- One charging pole of a drone dock: it touches two of the drone's legs at once and carries 10 A. 600 a year.
- Datum: middle of the flat insulating strip on which it sits. The strip is 256 long and 10 wide, with two 5 mm holes 32 each side of the middle for its fixings and lead.
- The legs are 10 mm wide, 85 each side of the middle. They arrive square on and stop 0.5 to 4 mm in front of the strip.
- With a leg pressed fully home, the contact should push back with at least 4 N.
- Legs may also slide along its face, so nothing can stand proud of it.
- Outdoor air, and rain at times.

The legs stop anywhere within 3.5 mm, so the contact has to be a spring. I make it one leaf of phosphor bronze, 8 mm wide and 0.5 mm thick, with an arch for each leg. The crests rise 4.3 mm at 85 mm each side, and each arch spans 72 mm.

Taken as a simple beam, an arch pressed flat gives 48EI/L³ x 4.3 mm, about 5 N, at a stress of about 275 MPa. But the fixings hold the leaf down 17 mm from the arch's inner end. With that end quite rigid it would be 768EI/(7L³) x 4.3 mm, about 12 N, at 470 MPa. The truth lies between, so the 4 N are met, and the strip has to be spring temper. The outer ends lie loose on the insulator and slide as the arch flattens.

These sums need a smoothly curved arch, so each is a single curve of 153 mm radius. Straight flanks with a crest bent to 2 mm inside radius would be simpler, but pressing that bend flat strains its surface by 0.25/2.25, or 11%, where spring-temper bronze gives back about 0.5%. The crest would stay lower afterwards, and could miss a leg that stops at 4 mm. In the smooth curve the stresses above are strains of 0.25 to 0.43%, so it springs back.

Only the foot, where each arch leaves the flat, is bent to 2 mm inside radius. It lies 31 mm clear of a leg in its place, which doesn't press it flat. To keep so shallow a curve in spring temper, each arch is wrapped round a former of about 30 mm radius, set by trial, from which it springs open to 153 mm.

The 98 mm between the arches stays flat for the fixings. Studs are welded on behind, which keeps the face smooth for a sliding leg. The whole leaf is laser cut, bent, and gold plated last, so that rain doesn't tarnish the crests. Its 4 mm² section carries 10 A easily.

CAD program (CadQuery, mm):

```python
"""Contact."""

import cadquery as cq

PAD = 500
BAR_TRAVEL = 160
LEG_V = PAD / 2 - BAR_TRAVEL - 5  # from the strip's middle to the middle of each 10 mm leg
CONTACT_T = 0.5
CONTACT_W = 8
CONTACT_LIFT = 4.3
CONTACT_WING = 72
CONTACT_BEND = 2  # inside radius at an arch's foot


def make_contact():
    """A leaf with an arched wing for each of two legs, which press the wings down. Its studs, not drawn here, are welded on behind, so its face is smooth."""
    foot, crest, tip = cq.Vector(LEG_V - CONTACT_WING / 2, 0), cq.Vector(LEG_V, CONTACT_LIFT), cq.Vector(LEG_V + CONTACT_WING / 2, 0)
    arch_r = CONTACT_WING ** 2 / (8 * CONTACT_LIFT) + CONTACT_LIFT / 2  # 153: one smooth curve, which springs back after a leg has pressed it flat
    centre = crest - cq.Vector(0, arch_r)
    face = [centre + (p - centre) * (1 + CONTACT_T / arch_r) for p in (tip, crest, foot)]
    wing = (
        cq.Workplane("XZ")
        .moveTo(foot.x, foot.y)
        .threePointArc(crest, tip)
        .lineTo(face[0].x, face[0].y)
        .threePointArc(face[1], face[2])
        .close()
        .extrude(CONTACT_W / 2, both=True)
    )
    flat = cq.Workplane("XY").box(foot.x, CONTACT_W, CONTACT_T, centered=(False, True, False))  # the flat, from the leaf's middle
    half = (
        flat.union(wing)
        .edges("|Y")
        .edges(cq.selectors.NearestToPointSelector((foot.x, 0, 0)))
        .fillet(CONTACT_BEND + CONTACT_T)
        .edges("|Y")
        .edges(cq.selectors.NearestToPointSelector((foot.x, 0, CONTACT_T)))
        .fillet(CONTACT_BEND)
    )
    return half.mirror("YZ", union=True)


result = make_contact()
```
